Under a drone's polyethylene tank hangs a threaded neck that lets out liquid or granules. The tank's funnel ends in a flat face 72 mm across, its wall 3 mm thick, with a 54 mm hole. Taking that face as datum, the neck must end 18 mm below it. It mates with caps and nuts threaded 60 × 2 mm, and its end is the sealing face. A granule spreader with a 44 mm bore may be drawn up against it. A 3 mm pin on the spreader, 25.5 mm from the axis and 4 mm proud, must enter the neck at the rear, so that the spreader always faces the same way. The spreader pulls with about 21 N in a hard landing. The joint to the tank must stay tight against farm chemicals. We need 300 a year.

A permanent, tight joint to polyethylene is best made by welding, so the neck is HDPE too. It is spin-welded to the tank and stopped with its pin hole to the rear. For 300 a year I turn it from thick tube and don't pay for a mould with an unscrewing core.

A 53.6 mm pilot centres the neck in the tank's hole. It stands 2.5 mm proud of the flange, and once welded it ends level with the inside of the 3 mm wall. A flange 66 mm across and 2 mm thick gives a weld ring 6 mm wide and stays inside the funnel's flat. Spin welding melts away about 0.5 mm of height: with a flange of 1.5 mm the neck would end about 17.5 mm below the tank's face, not 18. So 0.5 mm of the flange, on the side toward the tank, is stock for the weld. A relief 57.2 mm in diameter behind the thread gives the threading tool room to run out.

The bore is 44 mm all through, level with the spreader's, so granules meet no ledge at that joint. The pin's hole is 3.2 mm wide and 5 mm deep, which leaves clearance round the pin and above its tip. It has 1.9 mm of wall toward the bore and 1.5 mm toward the thread's root.

The part in FreeCAD (millimetres):

```python
"""Outlet neck, drawn upside down: the tank's flat face is at z = 0, the neck's end at z = 18, and the rear at -Y."""

import FreeCAD as App
import Part
from FreeCAD import Vector

TANK_WALL = 3
NECK_STEP = 3
NECK_FLANGE = 1.5
WELD_STOCK = 0.5  # melts away in spin welding; until then the flange is 2 mm thick and reaches past z = 0
OUTLET_D = 60
OUTLET_PITCH = 2
OUTLET_END = -76
OUTLET_BORE = 44
FUNNEL_H = 58
KEY_R, KEY_PIN_D, KEY_DEPTH = 25.5, 3, 4  # a pin in the neck's end keeps the spreader in front, however tight the nut


def neck_profile(d, pitch, length, bore):
    """Spin-welded by its flange, with a pilot in the tank's wall."""
    r, relief = d / 2, NECK_FLANGE + 1.6 * pitch
    root, pilot = r - 0.7 * pitch, r - NECK_STEP - 0.2
    return [(r - 1, length), (r, length - 1), (r, relief), (root, relief), (root, NECK_FLANGE), (r + 3, NECK_FLANGE), (r + 3, -WELD_STOCK), (pilot, -WELD_STOCK), (pilot, -TANK_WALL),
            (bore / 2, -TANK_WALL), (bore / 2, length)]


OUTLET_NECK = (OUTLET_D, OUTLET_PITCH, -OUTLET_END - FUNNEL_H, OUTLET_BORE)

points = [Vector(x, 0, z) for x, z in neck_profile(*OUTLET_NECK)]
profile = Part.Face(Part.makePolygon(points + points[:1]))
neck = Part.makeSolid(profile.revolve(Vector(0, 0, 0), Vector(0, 0, 1), 360).Shells[0])
key_hole = Part.makeCylinder(KEY_PIN_D / 2 + 0.1, KEY_DEPTH + 1, Vector(0, -KEY_R, OUTLET_NECK[2]), Vector(0, 0, -1))

result = neck.cut(key_hole)
Part.show(result)
```
